The rear panel of a studio camera has a small service slot that users should leave alone. Close it so that dust stays out and a technician can still get in.

- Slot: 7 x 3 mm, in a flat painted steel panel.
- Measured from the slot's centre, seen from behind, a round opening 22.4 mm across for an audio socket is centred 13.6 mm to the right and 11.2 mm up.
- A screw head 5 mm across sits 6.6 mm to the left and 7.4 mm up.
- Plugs and fingers brush over the panel, so nothing should catch.
- No load, room temperature.
- Quantity: 4,000 a year.

A lid with clips would need a mould and more depth than this slot deserves. A piece of 0.5 mm polycarbonate sheet, glued over it, does the job. It is cut with a steel-rule die, which costs little and gives the same outline every time.

At 10.5 x 6 mm it overlaps the slot by 1.75 mm at each end and 1.5 mm along each side, enough for a continuous line of adhesive. A piece 1 mm larger all round would run into the audio socket's opening, which comes close to the upper right corner.

The corners are rounded to 1 mm, because sharp ones lift first when a plug brushes past. Polycarbonate bends without cracking, so a technician can peel the piece off with a blade and stick on a new one.

The part in CadQuery (millimetres):

```python
"""Service cover."""

import cadquery as cq

FILM_T = 0.5

cover = (
    cq.Workplane("XY")
    .rect(10.5, 6)
    .extrude(FILM_T)
    .edges("|Z")
    .fillet(1)
)

result = cover
```
